An encoder rides on the end of a motor's shaft on its own bearings. Its body must follow the shaft's small wobble, but may not turn, since any turn is a reading error. One part ties the body to the motor's housing.

- Housing: two M3 threads on radius 33, opposite each other, in lugs that face the encoder.
- Encoder body: two M3 screws on radius 17.5, at right angles to the lugs. Its seats rest on the other side of the part.
- The body's 24 mm nose passes through the middle.
- Free room: 0.8 mm on either side of the part, 78 mm in diameter.
- Wobble up to 0.05 mm sideways in any direction, at up to 3000 rpm, without end.
- No play and no wear; oil vapour possible.
- 50,000 a year.

Sliding pins would have play, so the part bends instead. It is one flat plate, 0.4 mm thick, stamped from hard 301 strip, which is springy and doesn't rust.

The plate is a frame that floats on two pairs of blades. The pair at the housing's ears gives in one direction, and the pair at the encoder's anchors gives at right angles to it. Together they allow any sideways movement, while turning would have to stretch the blades along their length.

Each blade is 0.8 mm wide and 31 long, held in its middle, so 12 mm bends on each side. At 0.05 mm the stress is 3 × 190,000 × 0.8 × 0.05/12² = 158 MPa, low for hard spring strip. Corners at the blades' middles are rounded by 0.5 mm.

The slits are 1 mm wide, more than twice the sheet's thickness, which keeps their punches sturdy. The 26 mm opening clears the nose by 1 mm all round. Across the ears the plate measures 73 mm.

The part in OpenSCAD (millimetres):

```openscad
// Encoder tether. A frame that floats on two pairs of blades: those at the ears give along x, those at the anchors along y.

$fn = 192;

CLEARANCE_3 = 3.4;
TETHER_D = 69;
TETHER_BORE = 26;
TETHER_T = 0.4;
BLADE_W = 0.8;
BLADE_L = 31;
SLIT_W = 1;
BLADE_X = 29;
EAR_R = 33;
EAR_D = 7;
ANCHOR_R = 17.5;
ANCHOR_D = 6.4;
FILLET_R = 0.5;

// Slot along x, with its overall length
module slot(length, d) {
    hull()
        for (side = [-1, 1])
            translate([side * (length - d) / 2, 0])
                circle(d = d);
}

// Rounds the inner corners only
module fillet_inner(r) {
    offset(r = -r) offset(delta = r) children();
}

module outline() {
    fillet_inner(FILLET_R) {
        intersection() {
            circle(d = TETHER_D);
            square([2 * BLADE_X + BLADE_W, TETHER_D + 2], center = true);
        }
        slot(2 * EAR_R + EAR_D, EAR_D);
    }
}

module openings() {
    for (side = [-1, 1])
        translate([side * (BLADE_X - (BLADE_W + SLIT_W) / 2), 0])
            rotate(90)
                slot(BLADE_L, SLIT_W);
    circle(d = TETHER_BORE);
    rotate(90)
        slot(2 * ANCHOR_R + ANCHOR_D + 2 * SLIT_W, ANCHOR_D + 2 * SLIT_W);
    for (side = [-1, 1], edge = [-1, 1])
        translate([0, side * ANCHOR_R + edge * (BLADE_W + SLIT_W) / 2])
            slot(BLADE_L, SLIT_W);
}

module anchor() {
    fillet_inner(FILLET_R) {
        square([BLADE_L, BLADE_W], center = true);
        circle(d = ANCHOR_D);
    }
}

module plate() {
    difference() {
        union() {
            difference() {
                outline();
                openings();
            }
            for (side = [-1, 1])
                translate([0, side * ANCHOR_R])
                    anchor();
        }
        for (p = [[EAR_R, 0], [-EAR_R, 0], [0, ANCHOR_R], [0, -ANCHOR_R]])
            translate(p)
                circle(d = CLEARANCE_3);
    }
}

linear_extrude(height = TETHER_T)
    plate();
```
